The job is to carry nine signal contacts and a ground plate in one slice of a backplane connector. Sizes: back from the mating face, up from the card, sideways from the contacts' middle plane.

- Contacts: 0.2 thick; tails 8.9 to 23.3 back, beams leaving at 5.9. In four pairs the outer run is 1.75 longer; skew 2 ps at most.
- Plate: 0.2 thick, inner face at -0.6, with seven 0.8 holes and six 0.4 x 0.8 slots. Five ribs on it stand 0.2 toward the body, and five necks 0.5 wide step across to the contacts' plane. Its ears sit under the body, 0.4 up.
- Housing, fitted from the front: roof 17.6 up at 7.5 back, rising 0.5 degrees rearward; grooves 2.1 wide at 7.5 back, each side opening 0.5 degrees rearward; front opening 1.6 wide; a slot through the roof 19.5 to 21.0 back.
- Rear comb: 1.8 to 4.1 up, with a 0.9 hole through a 0.6 wall.
- Pressing in: 225 N down, once.
- -55 to 85 C, V-0.
- 2.5 million a year.

Nine thin contacts must keep their spacing, so PPS-GF40 is moulded round them while they are still one lead frame. The mould opens across the flat. Pins hold the long runs and leave six 0.9 holes.

The body is 2.0 thick. A recess 0.4 deep takes the plate and the heads of its stakes flush. Seven round pegs and six oblong posts are staked over it, and a further stud at the rear holds the comb.

A through window 1.25 wide bares part of each outer run. Air speeds the signal there and makes up for the extra 1.75 mm.

The upper edge follows the roof and takes the 225 N over about 9.4 x 2.0 mm, or 12 MPa. Two feet stop on the card. A latch arm 0.8 thick, sunk 0.2 below the edge, carries a barb that rises 0.5 into the roof slot. Crush ribs on the tongue and pads at the rear corner, with 0.03 of interference, remove the sideways play.

CAD program (FreeCAD, mm):

```python
"""Wafer body."""

import FreeCAD as App
import Part
from FreeCAD import Vector
from math import cos, radians, sin, tan

PAIRS, PAIR_PITCH, TAIL_PITCH = 4, 3.6, 1.2
TOP_BEAM, REAR_TAIL = 19.6, -24.5  # z of the top ground beam, x of its tail
BELOW_GROUND = (1.3, 2.3)  # the outer and the inner beam of a pair
CARD = 4.0  # z of the card's face
PLAY, CRUSH, CORNER_R, CHAMFER = 0.1, 0.03, 0.2, 0.25
LENGTH = 27.6
HEIGHT = 22.6
NOSE = 7.5
DRAFT = 0.5
WINDOW_X = (-21.0, -19.5)
CEILING = 21.6
GROOVE_W = 2.1
OPENING_W = 1.6
T = 0.2
SHOULDER_W = 0.6
RUN_W, RUN_R, RUN_ANGLE, RUN_TURN = 0.35, 0.3, 40, -9.9  # pairs of 92 ohm +-10%, which climb as far as x = RUN_TURN
AIR_W, AIR_SHIFT, AIR_CLIMB, AIR_END = 1.25, 0.05, 1.8, -7.6
ROOT, ROOT_GAP, PAD_L = -5.9, 0.35, 0.3  # the beams leave the wafer at x = ROOT, those of a pair this far apart
SINGLE_HUMP = 0.85  # the single contact rises over the card's edge, and drops to its beam in front of it
SIGNAL_BEAM = dict(root=0.9)
GROUND_BEAM = dict(width=1.3)
OFFSET = 0.7
NECK_Z = 5.9
NECK_W = 0.5
PLATE_REAR = -26.3
PLATE_KNEE = 10.0
PLATE_SHELF = (-12.4, 19.1)
RIB_W, RIB_H = 0.5, 0.2  # spring-temper strip takes only a wide, shallow emboss
RIB_FOOT, RIB_LOW, RIB_GAP = 6.4, 7.0, 0.9  # the ribs break at their knees and end above the necks
POST_W, POST_H, POST_Z, POST_RIM = 0.4, 0.8, 5.55, 0.12  # oblong heat stakes hold the plate between its tails
PEG_D, PEG_RIM, HEAD_H = 0.8, 0.2, 0.2  # round heat stakes
FRONT_PEG_X, REAR_PEGS = -8.3, [(-15.5, 17.2), (-20.5, 13.0)]
WAFER_T, WAFER_REAR, WAFER_STEP, STANDOFF, FOOT_X, FOOT_R = 2.0, -28.6, 17.1, 0.4, -27.0, 0.35
NOTCH_X, NOTCH_Z = PLATE_REAR - PLAY, (5.7, 8.2)
DIMPLE, DIMPLE_D, DIMPLE_DEPTH = (-26.8, 12.8), 2.6, 0.25
TENON_X, TENON_Y, RIVET_D, RIVET_L = -27.3, -0.45, 0.9, 0.6  # the web in the notch, to which the retainer is staked
TONGUE_Z, CRUSH_R = (3.1, 20.3), 0.15
WEDGE_X, WEDGE_Z = (-27.2, -26.7, -25.5), (21.15, 21.4)  # rear end, crest and toe of the crush pads in the roof's groove
LATCH_ROOT, LATCH_T, LATCH_GAP, LATCH_DROP, BARB, BARB_L, BARB_W = -11.8, 0.8, 0.8, 0.2, 0.5, 1.2, 1.2
PIN_D, PIN_PITCH = 0.9, 4.2  # holes left by the pins that hold the long runs in the mould
GROUNDS = [(REAR_TAIL + k * PAIR_PITCH, TOP_BEAM - k * PAIR_PITCH) for k in range(PAIRS + 1)]  # x of the tail, z of the beam
SIGNALS = [(x + (j + 1) * TAIL_PITCH, z - drop) for x, z in GROUNDS for j, drop in enumerate(BELOW_GROUND)][:-1]
SEAT = CARD + STANDOFF  # z of the wafer's underside between its feet
PEGS = [(FRONT_PEG_X, z) for _, z in GROUNDS] + REAR_PEGS
POSTS = [(x, POST_Z) for x, _ in SIGNALS[:-3]]
RIVET = (T / 2, sum(NOTCH_Z) / 2)  # y, z
RUN_PITCH = BELOW_GROUND[1] - BELOW_GROUND[0]
SPLAYS = [way * (SIGNAL_BEAM["root"] + ROOT_GAP - RUN_PITCH) / 2 for way in (1, -1) * PAIRS + (0,)]  # the roots of a pair widen away from each other
SLOPE, CLIMB, RISE = tan(radians(DRAFT)), tan(radians(RUN_ANGLE)), sin(radians(RUN_ANGLE))
STAGGER = RUN_PITCH / 2 * tan(radians(RUN_ANGLE / 2))  # the runs of a pair turn one after the other, and keep their pitch
PLATE_FACE = T / 2 - OFFSET  # y of the plate's inner face


def side(points, y0, y1):
    """A prism from y0 to y1 on an outline in the x-z plane."""
    outline = Part.makePolygon([Vector(x, y0, z) for x, z in [*points, points[0]]])
    return Part.Face(outline).extrude(Vector(0, y1 - y0, 0))


def profile(points, x0, x1):
    """A prism from x0 to x1 on an outline in the y-z plane."""
    outline = Part.makePolygon([Vector(x0, y, z) for y, z in [*points, points[0]]])
    return Part.Face(outline).extrude(Vector(x1 - x0, 0, 0))


def span(x0, x1, y0, y1, z0, z1):
    """A box between three pairs of limits."""
    return Part.makeBox(x1 - x0, y1 - y0, z1 - z0, Vector(x0, y0, z0))


def strip(points, radius, width, thickness):
    """A strip with round ends along a path in the x-z plane, whose corners are rounded."""
    path = [Vector(x, -thickness / 2, z) for x, z in points]
    ways = [(end - start).normalize() for start, end in zip(path, path[1:])]

    # Points along the path, each with its direction: the ends, and the start, middle and end of each arc
    stations = [(path[0], ways[0])]
    for corner, before, after in zip(path[1:], ways, ways[1:]):
        half = before.getAngle(after) / 2
        inward = (after - before).normalize()
        stations += [
            (corner - before * (radius * tan(half)), before),
            (corner + inward * (radius / cos(half) - radius), (before + after).normalize()),
            (corner + after * (radius * tan(half)), after),
        ]
    stations.append((path[-1], ways[-1]))

    # Along one edge, round the end, back along the other edge and round the start
    left, right = [[point + way.cross(Vector(0, 1, 0)) * d for point, way in stations] for d in (width / 2, -width / 2)]
    right.reverse()
    front, rear = path[-1] + ways[-1] * (width / 2), path[0] - ways[0] * (width / 2)
    curves = []
    for edge, tip, following in [(left, front, right), (right, rear, left)]:
        for i in range(0, len(edge), 3):
            if i > 0:
                curves.append(Part.Arc(edge[i - 2], edge[i - 1], edge[i]))
            curves.append(Part.LineSegment(edge[i], edge[i + 1]))
        curves.append(Part.Arc(edge[-1], tip, following[0]))
    outline = Part.Wire([curve.toShape() for curve in curves])
    return Part.Face(outline).extrude(Vector(0, thickness, 0))


def rounded_block(width, height, radius, depth):
    """A block that stands on the x-y plane, centred on the z axis, with rounded upright edges."""
    block = Part.makeBox(width, height, depth, Vector(-width / 2, -height / 2, 0))
    return block.makeFillet(radius, [edge for edge in block.Edges if edge.BoundBox.ZLength > depth / 2])


def knee(x, z, turn=RUN_TURN):
    """Height at which the run from the tail at x to the beam at z starts to climb."""
    return z - (turn - x) * CLIMB


def on_climb(z, distance, turn=RUN_TURN):
    """The point that lies this far down the climb to the height z."""
    return turn - distance * cos(radians(RUN_ANGLE)), z - distance * RISE


def slanted_rib(x, z):
    """Middle, length and angle of the rib that climbs from the ground tail at x to the beam at z."""
    length = (z - max(knee(x, z) + RIB_GAP * RISE, RIB_LOW)) / RISE - RIB_GAP
    return on_climb(z, RIB_GAP + length / 2), length, RUN_ANGLE


RIBS = [slanted_rib(x, z) for x, z in GROUNDS[:-1]]
RIBS += [((x, (RIB_FOOT + top) / 2), top - RIB_FOOT, 90) for x, z in GROUNDS if (top := knee(x, z) - RIB_H) > RIB_FOOT + RIB_W]


def make_pad(x, z, width, angle=0):
    """Where a run widens to a shoulder or a beam; it anchors the contact in the resin."""
    end = PAD_L + (width - RUN_W) / 2
    points = [(-width / 2, -PAD_L), (width / 2, -PAD_L), (width / 2, PAD_L), (RUN_W / 2, end), (-RUN_W / 2, end), (-width / 2, PAD_L)]
    return side(points, -T / 2, T / 2).rotated(Vector(0, 0, 0), Vector(0, -1, 0), angle).translated(Vector(x, 0, z))


def air_window(z):
    """The window round the stretch of the outer run to the beam at z that lies in air."""
    turn, level = RUN_TURN - STAGGER, z + AIR_SHIFT
    path = [on_climb(level, AIR_CLIMB, turn), (turn, level), (AIR_END, level)]
    return strip(path, AIR_W, AIR_W, WAFER_T)


def make_signal_contact(row):
    """The moulded-in part of one of the nine contacts of a wafer, from its shoulder to the root of its beam."""
    x, z = SIGNALS[row]
    single, inner = row == 2 * PAIRS, row % 2
    turn = RUN_TURN + (STAGGER if inner else -STAGGER)
    turns = [(x, z + SINGLE_HUMP), (-NOSE, z + SINGLE_HUMP), (SINGLE_HUMP - NOSE, z)] if single else [(x, knee(x, z, turn)), (turn, z)]
    run = strip([(x, SEAT), *turns, (ROOT, z)], RUN_R, RUN_W, T)
    return run.fuse(make_pad(x, SEAT, SHOULDER_W)).fuse(make_pad(ROOT, z + SPLAYS[row], SIGNAL_BEAM["root"], 90))


def plate_back():
    """Upper and rear edge of the ground plate; the shelf leaves room for the wafer's latch."""
    top, (shelf_x, shelf) = TOP_BEAM + GROUND_BEAM["width"] / 2, PLATE_SHELF
    return [(ROOT, top), (shelf_x + (top - shelf) / CLIMB, top), PLATE_SHELF, (PLATE_REAR + (shelf - PLATE_KNEE) / CLIMB, shelf), (PLATE_REAR, PLATE_KNEE)]


def make_ribs(y, play):
    """The embossed ribs between the pairs, as solids that taper from the plane y and have a straight foot below it."""
    depth = RIB_H + play
    ribs = []
    for (x, z), length, angle in RIBS:
        block = rounded_block(length + play + 2 * depth, RIB_W + play + 2 * depth, T / 2 + depth, 2 * depth)
        rib = block.makeChamfer(depth, [edge for edge in block.Edges if edge.BoundBox.ZMin > depth])
        rib = rib.rotated(Vector(0, 0, 0), Vector(1, 0, 0), -90).rotated(Vector(0, 0, 0), Vector(0, -1, 0), angle)
        ribs.append(rib.translated(Vector(x, y - depth, z)))
    return ribs


def wafer_top(x):
    """The roof lies on the wafer's upper edge, which follows its draft, and presses the wafer onto the card."""
    return CEILING + (-NOSE - x) * SLOPE


def make_round_stake(diameter, wall):
    """A staked stud. It fills the hole in a wall and spreads to a head, and leaves no play."""
    head = Part.makeCylinder(diameter / 2 + PEG_RIM, HEAD_H, Vector(0, 0, wall))
    return Part.makeCylinder(diameter / 2, wall).fuse(head)


def make_stakes():
    """Those that hold the ground plate, and the one that holds the retainer."""
    peg = make_round_stake(PEG_D, T)
    post_head = rounded_block(POST_W + 2 * POST_RIM, POST_H + 2 * POST_RIM, T / 2 + POST_RIM, HEAD_H)
    post = rounded_block(POST_W, POST_H, T / 2, T).fuse(post_head.translated(Vector(0, 0, T)))
    rivet = make_round_stake(RIVET_D, RIVET_L)
    places = [(peg, x, z) for x, z in PEGS] + [(post, x, z) for x, z in POSTS]
    stakes = [stake.rotated(Vector(0, 0, 0), Vector(1, 0, 0), 90).translated(Vector(x, PLATE_FACE, z)) for stake, x, z in places]
    return [*stakes, rivet.rotated(Vector(0, 0, 0), Vector(0, 1, 0), -90).translated(Vector(TENON_X, *RIVET))]


def make_wafer_shape():
    """The outside of a wafer body, with its windows."""
    face, catch, back = WAFER_T / 2, WINDOW_X[0] + PLAY, PLAY - LENGTH
    toe, arm = SIGNALS[-1][0] + TAIL_PITCH / 2, wafer_top(LATCH_ROOT) - LATCH_DROP - LATCH_T
    wedge = [(x, GROOVE_W / 2 + (-NOSE - x) * SLOPE + CRUSH) for x in WEDGE_X[:2]] + [(WEDGE_X[2], face)]
    wafer = side(
        [(-NOSE, CARD), (-NOSE, wafer_top(-NOSE)), (back, wafer_top(back)), (back, WAFER_STEP + back - WAFER_REAR), (WAFER_REAR, WAFER_STEP),
         (WAFER_REAR, CARD), (FOOT_X, CARD), (FOOT_X, SEAT), (toe, SEAT), (toe, CARD)],
        -face, face,
    )
    wafer = wafer.cut(span(WAFER_REAR, TENON_X, -face, face, *NOTCH_Z))

    # Latch arm, sunk clear of the roof
    above = side([(catch, arm + LATCH_T), (LATCH_ROOT, arm + LATCH_T), (-NOSE, HEIGHT), (catch, HEIGHT)], -face, face)
    middle = arm - LATCH_GAP / 2
    below = strip([(catch - LATCH_GAP / 2, middle), (LATCH_ROOT - LATCH_GAP / 2, middle)], 0, LATCH_GAP, WAFER_T)
    behind = span(catch - LATCH_GAP, catch, -face, face, middle, HEIGHT)
    wafer = wafer.cut(above).cut(below).cut(behind)

    # Its barb is narrow, and rises clear of the teeth that stand in the roof's slot, 1.05 to either side of the middle plane
    barb = side(
        [(catch, arm), (catch + BARB_L, arm), (catch + BARB_L, arm + LATCH_T),
         (catch + BARB_L / 4, wafer_top(catch) + BARB), (catch, wafer_top(catch) + BARB)],
        -BARB_W / 2, BARB_W / 2,
    )
    wafer = wafer.fuse(barb)

    # Crush ribs clamp the tongue and the plate in their opening, and crush pads the rear corner in its groove
    tongue = span(-NOSE, ROOT, PLATE_FACE, OPENING_W / 2 - PLAY, *TONGUE_Z)
    tongue = tongue.makeChamfer(
        CHAMFER,
        [edge for edge in tongue.Edges if edge.BoundBox.XMin > ROOT - CHAMFER and edge.BoundBox.YMax > PLATE_FACE + CHAMFER],
    )
    crush_ribs = [
        Part.makeCylinder(CRUSH_R, ROOT + NOSE - 2 * CHAMFER, Vector(-NOSE, OPENING_W / 2 + CRUSH - CRUSH_R, z), Vector(1, 0, 0))
        for _, z in GROUNDS[::2]
    ]
    outline = [(x, -y) for x, y in wedge] + wedge[::-1]
    crush_pads = Part.Face(Part.makePolygon([Vector(x, y, WEDGE_Z[0]) for x, y in [*outline, outline[0]]]))
    crush_pads = crush_pads.extrude(Vector(0, 0, WEDGE_Z[1] - WEDGE_Z[0]))
    for part in [tongue, *crush_ribs, crush_pads]:
        wafer = wafer.fuse(part)

    # Plate side: recess, grooves for the ribs, pockets for the necks, a lead-in for the ears, and the round recess of the type mark
    outline = [*plate_back(), (PLATE_REAR, 0), (ROOT, 0)]
    plate = Part.Face(Part.makePolygon([Vector(x, PLATE_FACE, z) for x, z in [*outline, outline[0]]]))
    recess = plate.makeOffset2D(PLAY).extrude(Vector(0, -face, 0))
    wafer = wafer.cut(recess)
    wafer = wafer.cut(span(FOOT_X, PLATE_REAR, PLATE_FACE - face, PLATE_FACE, 0, NOTCH_Z[0] + CORNER_R))
    for rib in make_ribs(PLATE_FACE, PLAY / 2):
        wafer = wafer.cut(rib)
    for x, _ in GROUNDS:
        pocket = profile(
            [(PLATE_FACE, NECK_Z - T), (PLATE_FACE, SEAT), (T / 2, SEAT), (T / 2, NECK_Z - T - OFFSET)],
            x - (NECK_W + PLAY) / 2, x + (NECK_W + PLAY) / 2,
        )
        wafer = wafer.cut(pocket)
    lead_in = profile([(PLATE_FACE, SEAT), (PLATE_FACE + CHAMFER, SEAT), (PLATE_FACE, SEAT + CHAMFER)], FOOT_X, toe)
    wafer = wafer.cut(lead_in)
    wafer = wafer.cut(Part.makeCylinder(DIMPLE_D / 2, DIMPLE_DEPTH, Vector(DIMPLE[0], -face, DIMPLE[1]), Vector(0, 1, 0)))

    # An air window round each outer run, pin holes between the runs of a pair, and the seat for the retainer's tooth
    for _, z in SIGNALS[:-1:2]:
        wafer = wafer.cut(air_window(z))
    pins = [on_climb(z - sum(BELOW_GROUND) / 2, n * PIN_PITCH) for k, (_, z) in enumerate(GROUNDS) for n in range(1, PAIRS - k)]
    for x, z in pins:
        wafer = wafer.cut(Part.makeCylinder(PIN_D / 2, WAFER_T, Vector(x, -face, z), Vector(0, 1, 0)))
    wafer = wafer.cut(span(WAFER_REAR, NOTCH_X, TENON_Y - WAFER_T, TENON_Y, *NOTCH_Z))

    # The rounded corner of the rear foot
    corner = span(FOOT_X - FOOT_R, FOOT_X, -face, FOOT_R - face, CARD, NOTCH_Z[0])
    corner = corner.cut(Part.makeCylinder(FOOT_R, NOTCH_Z[0] - CARD, Vector(FOOT_X - FOOT_R, FOOT_R - face, CARD)))
    wafer = wafer.cut(corner)

    for stake in make_stakes():
        wafer = wafer.fuse(stake)
    return wafer


result = make_wafer_shape()
for row in range(len(SIGNALS)):
    result = result.cut(make_signal_contact(row))
result = result.removeSplitter()
Part.show(result)
```
